This lid closes the battery bay of a small hand-thrown aircraft. Crews open it before every flight. Datum: the middle of the opening's front edge, at the level of the pod's flat roof.

- The opening runs 169 mm aft. Its side seams lie 3.5 mm below the roof, where the pod is 79.5 mm wide; the roof's corners have a 5 mm radius. The first 10 mm curve down into the nose.
- The pod's skin is 1.4 mm thick, and the deck ahead of the opening is free underneath.
- An M3 insert sits on the centreline 164 mm aft, 1.4 mm below the roof.
- The battery's lifting loop, 40 mm wide at the top and 50 at the roof line, stands 3.1 mm above that line at 68 mm aft.
- The power plug stands 2.5 mm above it, from 124 to 147 mm aft and 3 to 19 mm right of centre.
- The battery's fuse and power leads reach up to 0.4 mm above it, from 58 to 149 mm aft and within 17 mm of centre.
- Air at 25 m/s can lift the lid with about 5 N.
- 200 a year.

The battery's loop and plug stand above the roof line, so a flush lid can't close. I raise a crown 5 mm over the middle. With a wall of 1.4 mm on top, and 1.1 on the side slopes, its inside lies 3.6 above the roof, 0.5 clear of the loop and 1.1 clear of the plug. Its foot is 60 mm wide and 150 long, and the front slopes up over 24 mm to keep the air attached.

Sintered PA12 gives crown, curved nose edge and hooks in one piece, without a mould for 200 a year.

Two tongues, each 8 mm wide, hook under the deck in front. One M3 screw in a 3.4 mm hole holds the rear, so the crew handles a single screw. Five newtons of lift are little for either end. The lid tilts in, tongues first, with 0.4 mm of play at front and rear.

CAD program (build123d, mm):

```python
"""Battery hatch. Its crown gives room to the pack's boards, leads, plug and lifting loop.

x runs to the left, y aft, z up. The brief's datum lies at (0, 54, 25).
"""

from functools import cache
from math import cos, hypot, radians, sin
from build123d import *

GAP = 0.2
POD_HALF, POD_TOP, POD_CHIN, POD_KEEL = 40, 25, -49, -67
POD_R, WALL = 5, 1.4
NOSE_Y, NOSE_R, BLEND_Y, SHOULDER_Y = 15, 19, 44, 64
JOIN_Y = 165
KEEL_END, POD_END, KNUCKLE_Z = 277, 330, 2
ARCH_FRONT, ARCH_REAR, ARCH_TOP = 168, 238.5, -5.5
ARCH_FRONT_R, ARCH_REAR_R = 20.5, 36.5
HATCH_Z = 21.5
CROWN_H, CROWN_FOOT, CROWN_TOP = 5, (60, (64, 214), 12), (46, (88, 204), 6)  # of the battery hatch: width, ends and corner radius
EAR_SWEEP, EAR_SWEEP_Y, EAR_SWEEP_R = 48.6, (188, 238), 34  # hollow for the rolling camera under the pod, well below this lid
BATTERY_HATCH, BATTERY_HATCH_SCREWS = (54, 223), [(0, 218)]
FIREWALL_T = 2.2
MOTOR_PLATE_T = 0.8
WING_Y, WING_Z, CHORD = 168, 1, 160
BEND_FLAT = 0.6
WING_ARCS = [(100, 6), (12, 19), (2.2, 105), (20, 22), (50, 16), (110, 12), (365, 13)]  # radius and angle, from the underside round the nose
ROOT_X = 42
SHOE = 2
GIMBAL_AT = (0, 202, -52)
ALONG_X, ALONG_Y, ALONG_Z = Vector(1, 0, 0), Vector(0, 1, 0), Vector(0, 0, 1)
SIDES = (1, -1)
CUT, KEEP = Mode.SUBTRACT, Mode.INTERSECT
ON_BASE = (Align.CENTER, Align.CENTER, Align.MIN)
ROOF = POD_TOP - WALL
SLANT = Vector(0, POD_END - KEEL_END, KNUCKLE_Z - POD_KEEL).normalized()
MOTOR_Y = NOSE_Y + FIREWALL_T + MOTOR_PLATE_T


def block(x, y, z, mode=Mode.ADD):
    """A box between two values on each axis."""
    with Locations([(sum(x) / 2, sum(y) / 2, sum(z) / 2)]):
        Box(abs(x[1] - x[0]), abs(y[1] - y[0]), abs(z[1] - z[0]), mode=mode)


def about(middle, size):
    return middle - size / 2, middle + size / 2


def boss(starts, way, d, length, mode=Mode.ADD):
    with Locations([Plane(Vector(start), z_dir=way) for start in starts]):
        Cylinder(d / 2, length, align=ON_BASE, mode=mode)


def hole(starts, way, d, depth, lead=0):
    """Flat-ended holes, with a lead-in or countersink of 90 degrees."""
    boss(starts, way, d, depth, CUT)
    if lead:
        with Locations([Plane(Vector(start), z_dir=way) for start in starts]):
            Cone(d / 2 + lead, d / 2, lead, align=ON_BASE, mode=CUT)


def outline(points, plane=Plane.XY, radius=0):
    with BuildSketch(plane) as shape:
        with BuildLine():
            Polyline(points, close=True)
        make_face()
        if radius:
            fillet(shape.vertices(), radius)
    return shape.sketch


def side_prism(points, x, radius=0, mode=Mode.ADD):
    """A (y, z) outline extruded between two values of x."""
    extrude(outline(points, Plane.YZ.offset(min(x)), radius), abs(x[1] - x[0]), dir=ALONG_X, mode=mode)


def wing_arcs(inset=0):
    """Start, middle and end of each arc of the section, inset from the outside."""
    arcs, point, heading, nose = [], Vector(0, 0), 0, 0
    outward = lambda angle: Vector(-sin(radians(angle)), -cos(radians(angle)))
    for radius, angle in WING_ARCS:
        centre = point - outward(heading) * radius
        arcs.append([centre + outward(heading + angle * share) * (radius - inset) for share in (0, 0.5, 1)])
        if heading < 90 < heading + angle:
            nose = centre.X - radius
        heading += angle
        point = centre + outward(heading) * radius + outward(heading + 90) * BEND_FLAT
    return [[p - Vector(nose, 0) for p in arc] for arc in arcs]


def wing_back(y, inset=0):
    """A point of the straight run from the last arc to the trailing edge."""
    start, fall = wing_arcs(inset)[-1][-1], radians(sum(angle for _, angle in WING_ARCS) - 180)
    return start + Vector(cos(fall), -sin(fall)) * ((y - start.X) / cos(fall))


def wing_line(inset, end):
    arcs = wing_arcs(inset)
    with BuildLine() as line:
        last = (end, inset)
        for arc in arcs:
            Line(last, arc[0])
            ThreePointArc(*arc)
            last = arc[-1]
        Line(last, wing_back(end, inset))
    return line.line


def wing_section(x, inset, end=CHORD - 5, y=None):
    """The section at x, inset from the outside; y keeps a stretch of the chord."""
    with BuildSketch(Plane.YZ.offset(x)) as section:
        with BuildLine():
            add(wing_line(inset, end))
            Line((end, inset), wing_back(end, inset))
        make_face()
        if y:
            with Locations((sum(y) / 2, 0)):
                Rectangle(y[1] - y[0], CHORD, mode=KEEP)
    return section.sketch


def nose_section(y, inset):
    """From the round nose ring to the full section: a straight taper, then a blend."""
    rate, fore = 1 / ((BLEND_Y + SHOULDER_Y) / 2 - NOSE_Y), min(y, SHOULDER_Y)
    past = max(fore - BLEND_Y, 0) / (SHOULDER_Y - BLEND_Y)
    share, slope = rate * (fore - NOSE_Y - past**2 * (SHOULDER_Y - BLEND_Y) / 2), rate * (1 - past)
    flares = [full - NOSE_R for full in (POD_HALF, POD_TOP, -POD_CHIN)]
    half, top, chin = (NOSE_R + flare * share - inset * hypot(1, flare * slope) for flare in flares)
    corner = NOSE_R - 0.5 + (POD_R - NOSE_R + 0.5) * share - inset
    with BuildSketch(Plane.XZ.offset(-y)) as section:
        with Locations((0, (top - chin) / 2)):
            RectangleRounded(2 * half, top + chin, corner)
    return section.sketch


@cache
def nose_body(inset):
    first = MOTOR_Y if inset else NOSE_Y
    with BuildPart() as part:
        loft([nose_section(first + (SHOULDER_Y - first) * k / 8, inset) for k in range(9)])
        loft([nose_section(y, inset) for y in (SHOULDER_Y, JOIN_Y)], ruled=True)
    return part.part


@cache
def pod_body(inset):
    """The pod's outer shape, or the room inside it."""
    half, top, step_y = POD_HALF - inset, POD_TOP - inset, GIMBAL_AT[1]
    keel = (KEEL_END - inset * (1 - SLANT.Y) / SLANT.Z, POD_KEEL + inset)
    knuckle = (POD_END - inset, KNUCKLE_Z + inset * (1 - SLANT.Z) / SLANT.Y)
    with BuildPart() as part:
        with BuildSketch(Plane.YZ) as side:
            Polygon((step_y, top), (step_y, keel[1]), keel, knuckle, (knuckle[0], top), align=None)
            fillet(side.vertices().sort_by(Axis.X)[2:], 8 - inset)
        extrude(amount=half, both=True)
        fillet([edge for edge in part.edges() if abs(edge.center().X) > half - 0.1 and edge.center().Y > step_y + 1], POD_R - inset)
        extrude(nose_section(JOIN_Y, inset), step_y - JOIN_Y, dir=ALONG_Y)
        add(nose_body(inset))
        with BuildSketch(Plane.YZ) as arch:
            with Locations(((ARCH_FRONT + ARCH_REAR) / 2, ARCH_TOP + inset)):
                Rectangle(ARCH_REAR - ARCH_FRONT + 2 * inset, 80, align=(Align.CENTER, Align.MAX))
            fillet(arch.vertices().group_by(Axis.Y)[-1].sort_by(Axis.X)[0], ARCH_FRONT_R + inset)
            fillet(arch.vertices().group_by(Axis.Y)[-1].sort_by(Axis.X)[-1], ARCH_REAR_R + inset)
        extrude(amount=POD_HALF + 1, both=True, mode=CUT)
    return part.part


def ear_sweep(grow, mode=Mode.ADD):
    with BuildSketch(Plane.XY.offset(GIMBAL_AT[2])) as half:
        with Locations((0, EAR_SWEEP_Y[0] - grow)):
            Rectangle(EAR_SWEEP + grow, EAR_SWEEP_Y[1] - EAR_SWEEP_Y[0] + 2 * grow, align=Align.MIN)
        fillet(half.vertices().group_by(Axis.Y)[-1].sort_by(Axis.X)[-1], EAR_SWEEP_R + grow)
    revolve(half.sketch, Axis(GIMBAL_AT, ALONG_Y), mode=mode)


@cache
def pod_shell():
    """The whole skin with its root shoes: the pod behind its nose, the camera housing and the hatches are cut from it."""
    with BuildPart() as dome:
        ear_sweep(WALL)
        add(pod_body(WALL / 2), mode=KEEP)
    with BuildPart() as part:
        add(pod_body(0))
        arch = [face for face in part.faces() if abs(face.center().X) < 0.1 and ARCH_FRONT - 0.1 < face.center().Y < ARCH_REAR + 0.1 and face.center().Z < 0]
        fillet({edge for face in arch for edge in face.edges() if abs(edge.center().X) > 1 or edge.center().Z < POD_CHIN + 0.1}, 1.8)
        extrude(wing_section(-ROOT_X, -SHOE, CHORD).moved(Pos(0, WING_Y, WING_Z)), 2 * ROOT_X, dir=ALONG_X)
        add(pod_body(WALL), mode=CUT)
        add(dome.part)
        ear_sweep(0, CUT)
    return part.part


def hatch_line(span, mode):
    """What lies above a hatch's seam."""
    block(about(0, 2 * ROOT_X), span, (HATCH_Z, POD_TOP + 1), mode)


def hatch(span, screws):
    """Two tongues hook under the deck in front; screws hold the rear."""
    with BuildPart() as part:
        add(pod_shell())
        hatch_line((span[0] + 2 * GAP, span[1] - 2 * GAP), KEEP)
        under = nose_section(min(span[0] - 3, SHOULDER_Y), WALL).bounding_box().max.Z - 0.1
        y = span[0]
        for side in SIDES:
            side_prism([(y - 3, under), (y + 1, under), (y + 1, ROOF + 0.6), (y + 8, ROOF + 0.6), (y + 5, under - 1.4), (y - 3, under - 1.4)], (side * 5, side * 13))
        hole([(x, y, POD_TOP) for x, y in screws], -ALONG_Z, 3.4, WALL)
    return part.part


def crown(z, mode=Mode.ADD):
    sections = []
    for (width, ends, radius), rise in ((CROWN_FOOT, 0), (CROWN_TOP, CROWN_H)):
        with BuildSketch(Plane.XY.offset(z + rise)) as section:
            with Locations((0, sum(ends) / 2)):
                RectangleRounded(width, ends[1] - ends[0], radius)
        sections.append(section.sketch)
    loft(sections, ruled=True, mode=mode)


with BuildPart() as part:
    add(hatch(BATTERY_HATCH, BATTERY_HATCH_SCREWS))
    crown(POD_TOP)
    crown(ROOF, CUT)

result = part.part
```
